Design the floor of an open bin in which a transport robot carries cabinet panels on edge. Its payload, 1,960 N, may be spread over the whole floor. 500 a year, dry halls, white like the rest of the bin.

Datum is the robot's middle; x rearward. The floor rests on two aluminium profiles across the robot, at x −230 and 160, each 40 wide and 480 long. M8 nuts wait in their slots at y ±70.

On it stand boards 18 mm thick: five lengthwise, centred at y 0, ±193 and ±321, and two across, centred at x −551 and 486, the rear one in two pieces that part at y −166. Their outer faces set the bin's outline. They need holding from below, and panels must slide over the floor without catching on anything.

The walls' outer faces fix the outline at 1,055 × 660. I take 18 mm MDF, cut on the nesting router and lacquered white, since outline and holes then come from one machine.

The long overhang decides the thickness. Behind the rear profile 315 mm stand free. At 1.86 N/mm that is 92 N·m, and 660 × 18² / 6 gives 2.6 MPa, low for MDF. At 2,500 MPa the bare board, which tilts over the profiles, would sag by about 8 mm at its free end. The five lengthwise boards, 172 mm high or more, are over a hundred times as stiff, and hold that to a fraction of a millimetre.

The boards are held by 28 wood screws from below, in 4.5 mm holes on their middle lines: four under each lengthwise board and four under each end. All are countersunk, and none lies over a profile.

The four M8 bolts come from above, at x −230 and 160, y ±70. Their 17.9 mm countersinks bring the heads flush, and panels slide over them.

The model, in build123d:

```python
"""Bin floor."""

from collections import namedtuple
from build123d import *

X, Y, Z = Vector(1, 0, 0), Vector(0, 1, 0), Vector(0, 0, 1)
SIDES = (-1, 1)
STANDING = (Align.CENTER, Align.CENTER, Align.MIN)
PITCH = {3: 0.5, 4: 0.7, 5: 0.8, 6: 1, 8: 1.25, 10: 1.5, 12: 1.75, 16: 1}
POST_XS = (-230, 160)
BIN_XS, BIN_W, BIN_Z, BIN_H, BOARD = (-560, 495), 660, 420, 190, 18
FLOOR_BOLT_Y = 70
FLOOR_Z, WALL_H, BIN_END = BIN_Z + BOARD, BIN_H - BOARD, BIN_XS[1] - BOARD
SIDE_WALL_Y, DIVIDER_Y, SEAM_Y, TALL_L, TALL_H = (BIN_W - BOARD) / 2, 193, -166, 1220, 352
FRONT_WALL_H, FRONT_WALL_KNEE, DIVIDER_SCREW_ZS = 120, 170, (40, 100)
END_SCREW_ZS = (40, 132)
FLOOR_SCREW_XS, CROSS_SCREW_YS = (-470, -180, 110, 400), (-255, -95, 95, 255)
BOARD_YS = (-SIDE_WALL_Y, -DIVIDER_Y, 0, DIVIDER_Y, SIDE_WALL_Y)
CARGO = {"door": (690, 370, 382, 14), "side": (910, 350, 465, 20), "shelf": (600, 210, 458, 10)}  # length, height, rear end, lean
STOP_BOX_SCREWS, GLAND_OUT, STOP_SHELF = [(0, s * 27) for s in SIDES], Vector(56, 17, 30), 44
FRONT_STOP_AT, REAR_STOP_AT = Vector(BIN_XS[0], -245, 540), Vector(300, BIN_W / 2 + STOP_SHELF, 574)  # outside the bin, at opposite corners
STOP_BRACKET_SCREWS = [(s * 24, z) for s in SIDES for z in (-16, -48)]
Drilled = namedtuple("Drilled", "at way d depth kind sink", defaults=("plain", 0))  # kind: plain, blind, flat, ream, tap, blind tap


def frame(at, z=Z, x=None):
    return Location(Plane(origin=at, z_dir=z, x_dir=x))


def outline(points, plane=Plane.XY):
    """A polygon of corners (u, v) or (u, v, radius)."""
    with BuildSketch(plane) as s:
        Polygon(*[p[:2] for p in points], align=None)
        for u, v, r in (p for p in points if len(p) == 3):
            fillet(s.vertices().sort_by_distance((u, v, 0))[0], r)
    return s.sketch


def oblong(us, vs, r=0):
    (u0, u1), (v0, v1) = sorted(us), sorted(vs)
    return [(u, v, r) if r else (u, v) for u, v in ((u0, v0), (u1, v0), (u1, v1), (u0, v1))]


def span(size, middle=0):
    return (middle - size / 2, middle + size / 2)


def prism(points, axis, ends, mode=Mode.ADD):
    """An outline extruded along x (drawn in y, z), y (in x, z) or z (in x, y)."""
    low, high = sorted(ends)
    plane = {"x": Plane.YZ.offset(low), "y": Plane.XZ.offset(-high), "z": Plane.XY.offset(low)}[axis]
    extrude(outline(points, plane), high - low, dir=plane.z_dir, mode=mode)


def tap_drill(d):
    return round(d - PITCH[d] + 0.001, 1)


def drill(holes):
    patterns = {}
    for h in holes:
        patterns.setdefault(h[2:], []).append(frame(h.at, h.way))
    for (d, depth, kind, sink), places in patterns.items():
        with Locations(*places):
            Cylinder(d / 2, depth, align=STANDING, mode=Mode.SUBTRACT)
            if kind == "blind tap":
                Cylinder(tap_drill(d) / 2, depth + 3 * PITCH[d], align=STANDING, mode=Mode.SUBTRACT)
            if kind == "blind":
                with Locations((0, 0, depth)):
                    Cone(d / 2, 0.05, 0.3 * d, align=STANDING, mode=Mode.SUBTRACT)
            if sink:
                Cone(sink / 2, d / 4, (sink - d / 2) / 2, align=STANDING, mode=Mode.SUBTRACT)


def down(points, z, d, depth, kind="plain", about=(0, 0, 0), sink=0):
    about = Vector(about)
    return [Drilled(Vector(about.X + x, about.Y + y, z), -Z, d, depth, kind, sink) for x, y in points]


PILOT_D, PILOT_DEPTH, SCREW_HOLE, SCREW_SINK = 3, 34, 4.5, 8
LONG_SCREWS = [(x, y) for y in BOARD_YS for x in FLOOR_SCREW_XS]
CROSS_SCREWS = [(x, y) for x in (BIN_XS[0] + BOARD / 2, BIN_END + BOARD / 2) for y in CROSS_SCREW_YS]
FLOOR_BOLTS = [(x, s * FLOOR_BOLT_Y) for x in POST_XS for s in SIDES]
END_SCREWS = [(y, z) for y in BOARD_YS for z in END_SCREW_ZS]
FRONT_WALL_SCREWS = [(s * y, z) for y, zs in ((SIDE_WALL_Y, END_SCREW_ZS), (DIVIDER_Y, DIVIDER_SCREW_ZS)) for s in SIDES for z in zs]


def edge_pilots(places):
    return [Drilled(X * u, Y, PILOT_D, PILOT_DEPTH, "blind") for u in places]


def long_board(front_zs, face_pilots=()):
    """Stands between the front and end walls, and is screwed to both."""
    front = BIN_XS[0] + BOARD
    pilots = [Drilled(Vector(front, z, 0), X, PILOT_D, PILOT_DEPTH, "blind") for z in front_zs]
    return oblong((front, BIN_END), (0, WALL_H)), [*LONG_PILOTS, *pilots, *face_pilots]


def stop_pilots(u, z, screws):
    return [Drilled(Vector(u + a, z + b - FLOOR_Z, -BOARD / 2), Z, 2.5, 13, "blind") for a, b in screws]


def end_board(y0, y1):
    through = down([(y, z) for y, z in END_SCREWS if y0 < y < y1], BOARD / 2, SCREW_HOLE, BOARD, sink=SCREW_SINK)
    return oblong((y0, y1), (0, WALL_H)), through + edge_pilots(y for y in CROSS_SCREW_YS if y0 < y < y1)


LONG_PILOTS = edge_pilots(FLOOR_SCREW_XS) + [Drilled(Vector(BIN_END, z, 0), -X, PILOT_D, PILOT_DEPTH, "blind") for z in END_SCREW_ZS]
HALVING_W, HALVING_R = BOARD + 0.6, 6  # the front wall steadies the tall divider by a cross halving
NOTCH = (*span(HALVING_W, BIN_XS[0] + BOARD / 2), FRONT_WALL_H / 2 + HALVING_R, HALVING_R)
FRONT_HALF = [(HALVING_W / 2, FRONT_WALL_H / 2 - HALVING_R, HALVING_R), (HALVING_W / 2, FRONT_WALL_H), (FRONT_WALL_KNEE, FRONT_WALL_H, 30),
              (BIN_W / 2 - BOARD, WALL_H), (BIN_W / 2, WALL_H), (BIN_W / 2, 0)]
CABLE_Y = FRONT_STOP_AT.Y + GLAND_OUT.Y
CABLE_NOTCH = [(CABLE_Y - 9, 0), (CABLE_Y - 9, 20, HALVING_R), (CABLE_Y + 9, 20, HALVING_R), (CABLE_Y + 9, 0)]
BOARDS = {
    "bin_floor": (oblong(BIN_XS, span(BIN_W)),
                  [*[Drilled(Vector(x, y, -BOARD / 2), Z, SCREW_HOLE, BOARD, sink=SCREW_SINK) for x, y in LONG_SCREWS + CROSS_SCREWS],
                   *down(FLOOR_BOLTS, BOARD / 2, 9, BOARD, sink=17.9)]),
    "side_wall": long_board(END_SCREW_ZS, stop_pilots(REAR_STOP_AT.X, REAR_STOP_AT.Z, STOP_BRACKET_SCREWS)),
    "low_divider": long_board(DIVIDER_SCREW_ZS),
    "tall_divider": ([(BIN_END - TALL_L, 0), (NOTCH[0], 0), (NOTCH[0], *NOTCH[2:]), (NOTCH[1], *NOTCH[2:]), (NOTCH[1], 0),
                      (BIN_END, 0), (BIN_END, TALL_H), (BIN_END - TALL_L, TALL_H)], LONG_PILOTS),
    "end_wall": end_board(SEAM_Y + 0.5, BIN_W / 2),
    "short_end_wall": end_board(-BIN_W / 2, SEAM_Y - 0.5),
    "front_wall": (FRONT_HALF[::-1] + [(-u, *rest) for u, *rest in FRONT_HALF] + CABLE_NOTCH,
                   [*[Drilled(Vector(y, z, -BOARD / 2), Z, SCREW_HOLE, BOARD, sink=SCREW_SINK) for y, z in FRONT_WALL_SCREWS], *edge_pilots(CROSS_SCREW_YS),
                    *stop_pilots(FRONT_STOP_AT.Y, FRONT_STOP_AT.Z, [(y, x) for x, y in STOP_BOX_SCREWS])]),
    **{f"{name}_panel": (oblong((-size[0], 0), (0, size[1])), []) for name, size in CARGO.items()},
}
name = "bin_floor"

edge, holes = BOARDS[name]
with BuildPart() as p:
    prism(edge, "z", span(BOARD))
    drill(holes)

result = p.part
```
